Behind the connectors of a robot's base, twelve cables leave a box through an opening of 168 by 106 mm with 8 mm corners, and something must shut that opening round them against dust and splashes from the hollow foot. The opening is 106 mm deep and ends at a step 13 mm high along its top edge; the connectors stand 45 mm to either side of its middle, one with power cables of 12, 12, 9, 8, 8 and 8 mm and the other with six encoder cables of 6.5 mm, and their wiring needs the outer 60 mm of the depth. Beyond the step all cables go on to a clamp 21 mm below the middle. 300 a year.

Cables of four sizes and a cast, painted opening call for something soft that fits itself to both. A block of closed-cell foam does this without a mould; it's laser-cut and its holes are drilled.

The block is 172 by 110 mm, so it's squeezed by 2 mm on every side. That pressure holds it in place, and also closes the holes, which are drilled to the cables' own sizes. It's 20 mm thick and rests against the step, which stops it from being pushed through and leaves more than 80 mm for the wiring.

The holes lie in two groups of six, each centred 36 mm from the middle, nearly behind its connector, so power and signal stay apart. They're 18 mm from one another, which leaves 6 mm of foam between the two 12 mm cables. Both groups sit 8 mm below the middle, on the cables' way down to the clamp.

The model, in build123d:

```python
"""Harness grommet. Shuts the connector box behind the harness.

The origin is the middle of the opening, at the step: +y points down, and +z toward the connectors.
"""

import math
from typing import NamedTuple
from build123d import *

DOWEL_TRAVEL = 1
EDGE_BREAK = 0.3


def on_z(z, x=0, y=0, way=1):
    return Plane((x, y, z), x_dir=(1, 0, 0), z_dir=(0, 0, way))


def polar(radius, angle):
    return radius * math.cos(math.radians(angle)), radius * math.sin(math.radians(angle))


def corners(x, y):
    return (x, y), (-x, y), (-x, -y), (x, -y)


def within(frame, *planes):
    """A plane that is given in the coordinates of another, and so on."""
    for plane in planes:
        frame = Plane(frame.location * plane.location)
    return frame


class Holes(NamedTuple):
    """Equal holes that go into a face, against its normal."""
    face: Plane
    spots: tuple
    d: float
    depth: float
    kind: str = "drilled"  # or tapped, reamed, sunk
    pitch: float = 0
    drilled_to: float = 0  # where the drill goes on, into a room

    @property
    def drill_depth(self):
        return self.drilled_to or self.depth + {"tapped": 2 * self.pitch, "reamed": 1.5}.get(self.kind, 0)

    @property
    def drill(self):
        return round(self.d - {"tapped": self.pitch, "reamed": 0.2 if self.d < 13 else 0.5}.get(self.kind, 0) + 0.001, 1)

    def on(self, frame):
        return self._replace(face=within(frame, self.face))


class DowelSlot(NamedTuple):
    """A milled slot along x that goes into a face, with a lead-in at its mouth."""
    face: Plane
    width: float
    depth: float


class Bore(NamedTuple):
    """A machined bore that goes into a face, with a lead-in at its mouth."""
    face: Plane
    d: float
    depth: float
    lead: float = 0.8


class Seat(NamedTuple):
    """A machined face: all that stands on it is taken off, within a circle or a square of that size."""
    face: Plane
    size: float
    rise: float = 8
    square: bool = False


class Pocket(NamedTuple):
    """A milled floor with its walls: two circles, on the origin and along x, and the tangents between them."""
    face: Plane
    radii: tuple
    centres: float
    rise: float


SEAT_CORNER = 16  # a face mill's radius
BOX_OPENING = (168, 106, 84)
BOX_CORNER = 8
CONNECTOR_X = (-45, 45)
ENCODER_CABLE, POWER_CABLE = 6.5, {1: 12, 2: 12, 3: 9, 4: 8, 5: 8, 6: 8}
PIN_ROWS = {axis: ((-1) ** axis, (axis - 1) // 2 - 1) for axis in POWER_CABLE}  # column and row in each connector
IN_GROMMET = {(axis, k): (0.8 * CONNECTOR_X[1 - k] + 9 * column, 8 + 18 * row) for axis, (column, row) in PIN_ROWS.items() for k in (0, 1)}
GROMMET_THICK = 20
GROMMET_TIGHT = 2


def cable_size(axis, socket):
    return POWER_CABLE[axis] if socket else ENCODER_CABLE


def outline(plane, points, radius=0):
    """A flat face through points of the plane. A third number in a point is the radius of that corner."""
    face = Face(Wire.make_polygon([(*p[:2], 0) for p in points]))
    for point in points:
        if r := (point[2] if len(point) > 2 else radius):
            face = face.fillet_2d(r, [min(face.vertices(), key=lambda v: (v.X - point[0]) ** 2 + (v.Y - point[1]) ** 2)])
    return plane * face


def racetrack(plane, r0, r1, centres):
    """Two circles, on the origin and along x, and the tangents between them."""
    angle = math.degrees(math.acos((r0 - r1) / centres))
    (ax, ay), (bx, by) = polar(r0, angle), polar(r1, angle)
    bx += centres
    edges = [Edge.make_three_point_arc((ax, ay), (-r0, 0), (ax, -ay)), Edge.make_line((ax, -ay), (bx, -by)),
             Edge.make_three_point_arc((bx, -by), (centres + r1, 0), (bx, by)), Edge.make_line((bx, by), (ax, ay))]
    return plane * Face(Wire(edges))


def bore_profile(bore):
    r = bore.d / 2
    mouth = [(r, -bore.lead), (r + bore.lead, 0)] if bore.lead else [(r, 0)]
    return [(0, 0), (0, -bore.depth), (r, -bore.depth), *mouth]


def cutters(cut):
    if isinstance(cut, Seat) and cut.square:
        return [Solid.extrude(outline(cut.face, corners(cut.size / 2, cut.size / 2), SEAT_CORNER), cut.face.z_dir * cut.rise)]
    if isinstance(cut, Seat):
        return [Solid.make_cylinder(cut.size / 2, cut.rise, cut.face)]
    if isinstance(cut, Pocket):
        return [Solid.extrude(racetrack(cut.face, *cut.radii, cut.centres), cut.face.z_dir * cut.rise)]
    if isinstance(cut, DowelSlot):
        throat = slot(cut.face.offset(-EDGE_BREAK), cut.width + DOWEL_TRAVEL, cut.width)
        return [Solid.extrude_taper(throat, cut.face.z_dir * EDGE_BREAK, -45), Solid.extrude(throat, cut.face.z_dir * (EDGE_BREAK - cut.depth))]
    if isinstance(cut, Bore):
        profile, spots = bore_profile(cut), [(0, 0)]
    else:
        point = 0.3 * cut.drill if cut.drilled_to else 0
        pilot = [(0, -cut.drill_depth - point), (cut.drill / 2, -cut.drill_depth), (cut.drill / 2, -cut.depth)] if cut.drill < cut.d else [(0, -cut.depth)]
        profile, spots = [*pilot, (cut.d / 2, -cut.depth), (cut.d / 2, 0.5), (0, 0.5)], cut.spots
    tool = Solid.revolve(outline(Plane.XZ, profile), 360, Axis.Z)
    return [cut.face.location * Pos(x, y) * tool for x, y in spots]


def machine(*features):
    """Cuts seats, then pockets, bores, holes and slots out of the part that is being built."""
    for kind in (Seat, Pocket, Bore, Holes, DowelSlot):
        if tools := [tool for cut in features if isinstance(cut, kind) for tool in cutters(cut)]:
            add(tools, mode=Mode.SUBTRACT)


def round_opening(grow, opening=BOX_OPENING):
    """Width, height and corner radius of an outline round an opening of the connector box."""
    return opening[0] + 2 * grow, opening[1] + 2 * grow, BOX_CORNER + grow


def slot(plane, length, width):
    """An oblong along the plane's x."""
    return racetrack(within(plane, on_z(0, (width - length) / 2)), width / 2, width / 2, length - width)


def cable_holes(leads, thick):
    return [Holes(on_z(thick), (spot,), cable_size(*lead), thick) for lead, spot in leads.items()]


GROMMET_HOLES = cable_holes(IN_GROMMET, GROMMET_THICK)

with BuildPart() as grommet:
    with BuildSketch():
        RectangleRounded(*round_opening(GROMMET_TIGHT))
    extrude(amount=GROMMET_THICK)
    machine(*GROMMET_HOLES)

result = grommet.part
```
